Polished tank walls brush against the side of a tracked robot, and this part closes its left track there without scratching them. It lies on a flat metal plate. Measured rearward and upward in mm from midway between the pulley axes, it can be held at four spacers with M3 threads at (−93, ±27) and (107, ±27) and at the idler axle's M4 thread at (−152.5, −2); a lock screw's head, 7.6 across and 2.2 high, stands out of the plate anywhere on an arc of 10.5 radius about that axle, up to 60° either side of straight below. The part may stand out by 6 and reach 44 from the line between the axes at 152.5 and −152.5; it is wet at 5 to 45 °C, comes off on site for belt service, and 40 a year are wanted.

Rubbing on polished steel calls for a soft, slippery plastic that ignores water, so the cover is HDPE. It is milled from sheet on a vacuum plate, which needs no mould.

It is 4.5 mm thick, with ends of 38 mm radius round both pulley axes, so it measures 381 × 76 mm. A 2.5 mm chamfer runs round the outer edge, so that it slides over a bead and doesn't catch.

Five screws hold the cover, and two hex keys take it off. Steel heads level with the face would in time scratch the wall, since the plastic round them wears. So every head lies 0.5 mm below it, and a cover is changed before it has worn by that much. In the back, a curved pocket 8.6 mm wide and 2.5 mm deep clears the lock screw's head wherever it has been set. Four shallow bays, 2 mm deep, save about 26 g. Outside them the full thickness remains round the screws.

The cover also needs room to grow: HDPE grows about 0.16 mm per metre and degree more than metal, which from 20 to 45 °C makes 0.8 mm over the 200 mm between the spacers. Held fast at both ends of that length, the cover would bow out by about 6 mm, where only 1.5 mm is left. So only the three front screws, two M3 and one M4, are countersunk and fix it. Between them it grows by just 0.24 mm more than the plate, and so short a stretch stays flat.

The holes at (107, ±27) are slots along the cover, 4.8 × 6.8 mm, in recesses 7.5 × 9.5 mm and 2.4 mm deep, for M3 × 12 button-head screws with a collar. Each of these tightens on a stainless steel sleeve, 4.5 mm across, 3.2 mm in the bore and 3.8 mm long, which stands on the spacer's end 1.5 mm below the plate's face. That keeps the collar 0.2 mm clear of the recess's floor, so the cover can slide, by up to 1.15 mm each way.

The model, in CadQuery:

```python
"""Left cover."""

import math
import cadquery as cq

CLEAR = {3: 3.4, 4: 4.5}
SINK = 2.24  # ISO 10642 head, in diameters

AXLE_Y = 152.5
COVER_T = 4.5
COVER_R = 38
COVER_CHAMFER = 2.5
SPACERS = [(x, y) for x in (-93, 107) for y in (-27, 27)]
ECCENTRIC, LOCK_R, LOCK_SWING = 2, 10.5, 60  # the idler swings 1.7 each way on an eccentric, which a screw in a slot locks
IDLER_PIVOT = (-AXLE_Y, -ECCENTRIC)
LOCK_POCKET = (8.6, 2.5)  # in the back of the cover, over the lock screw: width and depth
COVER_BAY = 2
HEAD_BELOW = 0.5  # the face wears, and the heads must not reach the wall
FIXED, SLIDING = SPACERS[:2], SPACERS[2:]  # the front screws fix the cover, and the rear ones let it grow
SLIDE_SLOT, SLIDE_RECESS, SLIDE_DEPTH = (6.8, 4.8), (9.5, 7.5), 2.4  # round a sleeve 4.5 across, and a screw's collar that stands 0.2 off the recess's floor


def polar(r, angle):
    return (r * math.cos(math.radians(angle)), r * math.sin(math.radians(angle)))


def lock_slot(width, depth):
    inner, outer = LOCK_R - width / 2, LOCK_R + width / 2
    start, end = -90 - LOCK_SWING, -90 + LOCK_SWING
    return (
        cq.Workplane("XY", origin=(*IDLER_PIVOT, 0))
        .moveTo(*polar(outer, start))
        .threePointArc(polar(outer, -90), polar(outer, end))
        .tangentArcPoint(polar(inner, end), relative=False)
        .threePointArc(polar(inner, -90), polar(inner, start))
        .tangentArcPoint(polar(outer, start), relative=False)
        .close()
        .extrude(depth)
    )


def cover_bay(x0, x1):
    return (
        cq.Workplane("XY")
        .box(x1 - x0, 54, COVER_BAY, centered=(False, True, False))
        .edges("|Z")
        .fillet(8)
        .translate((x0, 0, 0))
    )


cover = (
    cq.Workplane("XY")
    .slot2D(2 * (AXLE_Y + COVER_R), 2 * COVER_R)
    .extrude(COVER_T)
    .faces(">Z")
    .edges()
    .chamfer(COVER_CHAMFER)
)

for x0, x1 in ((-135, -102), (-84, 3), (13, 98), (116, 170)):
    cover = cover.cut(cover_bay(x0, x1))

cover = cover.cut(lock_slot(*LOCK_POCKET))

slide_slots = cq.Workplane("XY").pushPoints(SLIDING).slot2D(*SLIDE_SLOT).extrude(COVER_T)
slide_recesses = (
    cq.Workplane("XY", origin=(0, 0, COVER_T - SLIDE_DEPTH))
    .pushPoints(SLIDING)
    .slot2D(*SLIDE_RECESS)
    .extrude(SLIDE_DEPTH)
)
cover = cover.cut(slide_slots).cut(slide_recesses)

# Countersunk holes whose screw heads lie so far below the face.
for points, m in ((FIXED, 3), ([IDLER_PIVOT], 4)):
    cover = (
        cover.copyWorkplane(cq.Workplane("XY", origin=(0, 0, COVER_T)))
        .pushPoints(points)
        .cskHole(CLEAR[m], SINK * m + 2 * HEAD_BELOW, 90)
    )

result = cover
```
